- A curved door stay enters a stove through a slot in the front, beside the oven, where smoke flows. This part shuts stay and slot off from the smoke. One is needed on each side of the oven: 4,000 a year.
- Datum: the oven side's outer face, the front's inner face and the level of the door's pivot.
- The stay moves 7 to 10 mm out from the oven's side, up to 89 mm behind the front, from 23 mm below the pivot to 95 mm above.
- A screw head, 8 mm across, sits on the front 14.5 mm out and 20 mm up.
- The oven's side ends 10 mm below the pivot there, and reaches at least 104 mm back.
- Room: 39 mm outward, 106 mm upward.
- Flue gas and soot outside.

The pocket is a box open towards the front and the oven, bent from 1 mm DC01 and enamelled against flue gas. It is 23 mm wide, 94 mm deep and 134 mm high. That leaves about 4 mm behind the stay's sweep and 3.5 mm beside the screw head, and its top stays 2 mm inside the room allowed.

The awkward place is the bottom. The oven's side ends above the pocket's floor and would leave a 19 mm opening to the flue. A 30 mm return, folded up from the floor, closes it and laps the oven's side by 10 mm. I put the same return at the top, where it only laps, so that one pocket turned over serves the other side.

Lips 10 mm wide lie on the front and on the oven's side for sealing and spot welds. The corner reliefs and the front seam are closed with fire cement.

The model, in CadQuery:

```python
"""Stay pocket, as it stands on the oven's right.

x runs out from the oven's side, y back from the front's inner face and z up;
z = 0 is the pocket's mid-height, 37 mm above the door's pivot.
"""

import cadquery as cq

SKIN = 1
POCKET = (23, 94, 134)
POCKET_LIP = 10
POCKET_RETURN = 30

(x, y, high), lip, relief = POCKET, POCKET_LIP, 2.5 * SKIN
z = high / 2
length = y - 2 * relief
low = (False, False, True)

# A return at each end laps the oven's side, so that the same pocket, turned over, is shut on the left too
inside = (
    cq.Workplane("XY", origin=(SKIN, relief, 0))
    .box(x - 2 * SKIN, length, high - 2 * SKIN, centered=low)
    .edges("|Y")
    .fillet(SKIN)
)
opening = cq.Workplane("XY", origin=(0, relief, 0)).box(SKIN, length, high - 2 * POCKET_RETURN, centered=low)
channel = (
    cq.Workplane("XY", origin=(0, relief, 0))
    .box(x, length, high, centered=low)
    .edges("|Y")
    .fillet(2 * SKIN)
    .cut(inside)
    .cut(opening)
)

# The outer side and the back, with a lip on the front and a lip on the oven's side
flanges = (
    cq.Workplane("XY")
    .polyline([
        (x + lip, SKIN), (x, SKIN), (x, y), (SKIN, y), (SKIN, y + lip),
        (0, y + lip), (0, y - SKIN), (x - SKIN, y - SKIN), (x - SKIN, 0), (x + lip, 0),
    ])
    .close()
    .extrude(z - relief, both=True)
)
bends = [
    ((x, SKIN, 0), SKIN),
    ((x - SKIN, 0, 0), 2 * SKIN),
    ((x - SKIN, y - SKIN, 0), SKIN),
    ((x, y, 0), 2 * SKIN),
    ((SKIN, y, 0), SKIN),
    ((0, y - SKIN, 0), 2 * SKIN),
]
for corner, r in bends:
    flanges = flanges.edges(cq.selectors.NearestToPointSelector(corner)).fillet(r)

result = channel.union(flanges)
```
